Lid for the electrics box of an outdoor vehicle. Heights are from the top edge of the box's side walls.

- Box: a steel tray 224 mm wide outside. Rubber seals on its end walls have their outer faces 560 mm apart; they stand 42 mm high and 227.4 mm wide when free, and want about 0.5 mm of squeeze at top and sides.
- A rubber strip 1.5 mm thick and 25 mm deep lies along the outside of each side wall's top, to be squeezed to 1.2 mm.
- M4 nuts in the side walls: 10.5 mm down, 55 mm from the tray's rear end and 23 mm from its front end. The tray is 548 mm long.
- Cables inside rise to 38 mm. Frame tubes cross at 83 mm.
- It goes on from the rear and must come off for service.
- Water jets; 200 a year.

A plain channel is the right shape here. The end walls and their seals already close the ends, so the lid needs only a top and two legs, and it can slide in from the rear under the frame tubes and then drop.

Inside it is 226.4 mm wide: the tray's 224 mm plus 1.2 mm of squeezed strip on each side. The top's underside lies at 41.5 mm, above the cables, and presses the end seals down by 0.5 mm. The legs lap the tray walls by 20.5 mm, so water running down them drips off below the joint.

At 562 mm it covers both end seals with 1 mm over. Fourteen 5 mm holes, seven in each leg, take the M4 screws.

The four nuts alone would be too few against water jets. The two on each side are 470 mm apart, and between them a leg bowed out by the full 0.3 mm, which leaves the strip unsqueezed, presses back with only about 2.4 kPa, where even soft foam rubber wants over 10 kPa to be squeezed that far. So each leg has five more holes than the nuts need: one 15 mm from the tray's rear end, and four between the nuts, at a pitch of 94 mm. Over that pitch 10 kPa puts 0.205 N/mm on the 20.5 mm of leg that laps the strip, and bows it by about 0.205 × 94⁴ / (384 × 210000 × 5.77) = 0.03 mm, a tenth of the squeeze.

I ask the tray's designer for five M4 threads in each side wall, tapped straight into its 2 mm, 10.5 mm down and 15, 149, 243, 337 and 431 mm from the tray's rear end. More nuts would stick 2 mm into the tray and stop the electronics shelf, which comes down between the walls with 0.1 mm to spare on each side. At 10 kPa a screw holds only about 20 N, which nearly three turns of thread bear easily. I ask the strip's designer for 4.5 mm holes to match, and for soft closed-cell foam, as solid rubber would only bow the legs out. The screws are run in only until the leg lies straight, and threadlocker holds them there, as foam gives their heads little to pull against.

I use 1.5 mm DC01, laser cut with two bends, then powder coated. The legs stiffen the span, and no corner has to be welded tight.

The part in OpenSCAD (millimetres):

```openscad
/*
Hood. The tray's lid, drawn upside down; its legs lap the tray's walls, and squeeze a gasket on each.

z = 0 is the outer face of its top. HOOD_Z, HOOD_HEM and HOOD_SCREW_Z are heights above the ground, where the top edge of the tray's walls lies at 296.5; the tray's rear end is x = -440.
*/

$fn = 96;

SKIN = 1.5;
TRAY_X = [-440, 108];
TRAY_HALF = 112;
HOOD_Z = 338;
HOOD_HEM = 276;
HOOD_OVER = 7;
HOOD_SCREW_X = [-385, 85];
HOOD_SCREW_Z = 286;
HOOD_TAPPED_X = [-425, -291, -197, -103, -9];  // these screws go into threads in the tray's wall, the others into nuts
GASKET_SQUEEZED = 1.2;
HOOD_HALF = TRAY_HALF + GASKET_SQUEEZED;

// A rectangle that stands on y = 0, its lower corners rounded.
module outline(half, height, radius) {
    hull() {
        for (side = [-1, 1])
            translate([side * (half - radius), radius]) circle(radius);
        translate([-half, radius]) square([2 * half, height - radius]);
    }
}

// The section of sheet bent up along both sides.
module section(half, height, thickness) {
    bend = 2 * thickness;
    difference() {
        outline(half, height, bend);
        translate([0, thickness])
            outline(half - thickness, height, bend - thickness);
    }
}

// Sheet folded up along both sides; its underside is z = 0.
module channel(half, height, ends, thickness) {
    translate([ends[0], 0, 0])
        rotate([90, 0, 90])
            linear_extrude(ends[1] - ends[0])
                section(half, height, thickness);
}

top = HOOD_Z + SKIN;

difference() {
    channel(HOOD_HALF + SKIN, top - HOOD_HEM, [TRAY_X[0] - HOOD_OVER, TRAY_X[1] + HOOD_OVER], SKIN);
    for (x = concat(HOOD_SCREW_X, HOOD_TAPPED_X))
        translate([x, 0, top - HOOD_SCREW_Z])
            rotate([90, 0, 0])
                cylinder(h = 4 * TRAY_HALF, r = 2.5, center = true);
}
```
